A motor's holding brake grips a disc of friction compound, and this hub takes up to 11.6 N m from the disc to the shaft while letting it float lengthwise. From the shaft's shoulder, the hub's seat is 24.98 mm across and 16 mm long up to a circlip, with a 6 x 6 x 14 key in its middle that stands out 2.5 mm; the disc's web lies between 2.8 and 6.5 mm and bears over 2.7 mm of its thickness. The disc is put on blind from the far end and must first pass a bearing 47 mm across, a fixed plate with a 58 mm bore surrounds the hub, and 12,000 are needed a year.

The disc has to clear a 47 mm bearing and the hub a 58 mm bore, so the teeth lie between 48 and 54 mm. The section is the same all along but for the bevels, which suits pressing and sintering. Steel takes the key's load: 11.6 N m at 12.5 mm is 930 N.

The friction compound is the weaker partner, so I spread the torque over twelve broad teeth, 7.4 mm wide at the root and 5.6 mm at the tip. Each flank takes about 38 N. With the corners rounded and 0.3 mm of room over the tips, hub and disc meet over some 1.95 mm of the flank's height, and over 2.7 mm of thickness that is roughly 7 MPa on the disc.

Both ends of the teeth are bevelled over 1 mm, so that the disc finds its way on without being seen.

The bore is ground to 25 mm, which gives 0.02 mm on the seat, with a lead-in at each end. The keyway lies under a tooth, where the wall is thickest. The hub fills the 16 mm from shoulder to circlip.

The part in CadQuery (millimetres):

```python
"""Brake hub."""

import math
import cadquery as cq

SPLINES, SPLINE_ROOT_D, SPLINE_TIP_D, SPLINE_ROOT_W, SPLINE_TIP_W = 12, 48, 54, 7.4, 5.6  # the disc passes over the rear bearing
SPLINE_LEAD_IN = 1
SPLINE_LAND = 0.2
HUB_L = 16
HUB_BORE = 25
KEY_W = 6
KEY_HUB_DEEP = 2.8
SLIP = 0.02


def polar(r, degrees):
    return r * math.cos(math.radians(degrees)), r * math.sin(math.radians(degrees))


def spun(point, degrees):
    c, s = polar(1, degrees)
    return point[0] * c - point[1] * s, point[0] * s + point[1] * c


def chamfered_bore(d, length, edge):
    return [(d / 2 + edge, 0), (d / 2, edge), (d / 2, length - edge), (d / 2 + edge, length)]


def spline_outline(play=0, room=0, z=0):
    """The hub's teeth, grown by play at each flank and by room outward."""
    root, tip, lean = SPLINE_ROOT_D / 2 + room, SPLINE_TIP_D / 2 + room, (SPLINE_ROOT_W - SPLINE_TIP_W) / (SPLINE_TIP_D - SPLINE_ROOT_D)
    foot, top = (w / 2 + play - lean * room for w in (SPLINE_ROOT_W, SPLINE_TIP_W))
    tooth = [(root, -foot), (tip, -top), (tip, top), (root, foot)]
    corners = [spun(c, 360 / SPLINES * k) for k in range(SPLINES) for c in tooth]
    sketch = cq.Sketch().polygon([*corners, corners[0]]).vertices().fillet(0.6)
    return sketch.moved(cq.Location(cq.Vector(0, 0, z)))


HUB_BORE_CORNERS = chamfered_bore(HUB_BORE, HUB_L, 0.3)


def hub_keyway():
    return (
        cq.Workplane("XY")
        .rect(KEY_W + SLIP, HUB_BORE / 2 + KEY_HUB_DEEP, centered=(True, False))
        .extrude(HUB_L)
    )


def hub_blank():
    blank = cq.Workplane("XY").placeSketch(spline_outline(z=SPLINE_LEAD_IN)).extrude(HUB_L - 2 * SPLINE_LEAD_IN)
    for foot, end in ((SPLINE_LEAD_IN, 0), (HUB_L - SPLINE_LEAD_IN, HUB_L)):
        sections = [spline_outline(-inset, -inset, z) for inset, z in ((SPLINE_LAND, foot), (SPLINE_LEAD_IN, end))]
        blank = blank.union(cq.Workplane("XY").placeSketch(*sections).loft(ruled=True))
    return blank


bore = (
    cq.Workplane("XZ")
    .polyline([(0, 0), *HUB_BORE_CORNERS, (0, HUB_L)])
    .close()
    .revolve(360, (0, 0, 0), (0, 1, 0))
)

result = hub_blank().cut(bore).cut(hub_keyway())
```
